- Job: spread the light of a few status LEDs into an even line on the back of a controller, and hide a screw head beneath it.
- Datum: the rear cover's centre axis and its front rim.
- The cover's skin is a sphere of 480 mm radius, 38 mm behind the rim at the axis.
- Recess: a round-ended slot 80.3 × 7.3 mm, 1 mm deep. It lies 31 mm beside the axis, with its middle 10 mm along.
- A light slot 4.4 mm wide opens into the recess, from −12 to 45 mm along. Its end walls stop 27.5 mm behind the rim and can be hooked there.
- Must come out by hand with a small blade, many times, to reach the screw.
- Three per controller, 180 a year.

Natural PA12 passes and scatters light, and it bends without cracking. Powder printing therefore gives the lens and its catches in one piece, left unpainted.

The strip is 80 × 7 mm, which leaves 0.15 mm all round. Both faces follow the cover's sphere. It fills the 1 mm recess and stands 1.5 mm proud, so it is 2.5 mm thick throughout and glows evenly along the 57 mm of the light slot. The 18 mm beyond the slot at one end and the 5 mm at the other have no light under them and stay dim, so the even line is 57 mm long, not 80 mm.

Two arms, 3.8 mm wide and 1.3 mm thick, go down the ends of the light slot and hook under its walls with 0.4 mm barbs. The shorter arm is 6.4 mm long to its hook. Bending it by 0.4 mm strains it 3 × 1.3 × 0.4/(2 × 6.4²) = 1.9%, which nylon takes repeatedly.

At one end a notch 4 mm wide and 2 mm deep runs under the top edge. A blade goes in there to lift the strip.

The part in FreeCAD (millimetres):

```python
"""Light strip."""

import FreeCAD as App
import Part
from FreeCAD import Vector

GAP = 0.3
SNAP_T = 1.3
SNAP_BARB = 0.4
SNAP_PLAY = 0.15
SNAP_ARM = 6.5
PRY_W = 4
DOME_X = -38
DOME_R = 480
STRIP_T, STRIP_FROM, STRIP_TO, STRIP_W, STRIP_PROUD, STRIP_SUNK = 31, -30, 50, 7, 1.5, 1
WELL_FROM, WELL_TO, WELL_W, WELL_X = -12, 45, 4.4, -27.5  # the light well under each strip


def snap_arms(catches, width, length):
    """Each catch is a place on the edge that a barb hooks under: x points into the wall, z toward the trim."""
    back, face = -SNAP_PLAY - SNAP_T, -SNAP_PLAY
    corners = [(back, length), (face, length), (face, SNAP_PLAY), (SNAP_BARB, -SNAP_BARB), (SNAP_BARB, -0.7), (face - 0.3, -2.2), (back, -2.2)]
    points = [Vector(x, -width / 2, z) for x, z in corners]
    profile = Part.Face(Part.makePolygon(points + points[:1]))
    arm = profile.extrude(Vector(0, width, 0))
    return [arm.transformed(catch.toMatrix()) for catch in catches]


def dome(inset):
    centre = Vector(0, 0, DOME_X + DOME_R)
    # a quarter turn keeps the sphere's seam clear of the strip
    return Part.makeSphere(DOME_R - inset, centre).rotated(centre, Vector(0, 0, 1), 90)


def strip_outline():
    r = STRIP_W / 2
    x0, x1 = STRIP_T - r, STRIP_T + r
    y0, y1 = STRIP_FROM + r, STRIP_TO - r
    return Part.Face(Part.Wire([
        Part.LineSegment(Vector(x1, y0, 0), Vector(x1, y1, 0)).toShape(),
        Part.Arc(Vector(x1, y1, 0), Vector(STRIP_T, STRIP_TO, 0), Vector(x0, y1, 0)).toShape(),
        Part.LineSegment(Vector(x0, y1, 0), Vector(x0, y0, 0)).toShape(),
        Part.Arc(Vector(x0, y0, 0), Vector(STRIP_T, STRIP_FROM, 0), Vector(x1, y0, 0)).toShape(),
    ]))


notch = Part.makeBox(PRY_W, 3, -2 * DOME_X, Vector(STRIP_T - PRY_W / 2, STRIP_TO - 2, 2 * DOME_X))
notch = notch.common(dome(-0.6))

strip = strip_outline().extrude(Vector(0, 0, 2 * DOME_X))
strip = strip.cut(dome(STRIP_SUNK))
catches = [
    App.Placement(
        Vector(STRIP_T, r, WELL_X),
        App.Rotation(Vector(0, 0, 1), angle) * App.Rotation(Vector(1, 0, 0), 180),
    )
    for r, angle in ((WELL_FROM, -90), (WELL_TO, 90))
]
strip = strip.multiFuse(snap_arms(catches, WELL_W - 2 * GAP, 2 * SNAP_ARM)).removeSplitter()
strip = strip.common(dome(-STRIP_PROUD))
strip = strip.cut(notch)

result = strip.removeSplitter()
Part.show(result)
```
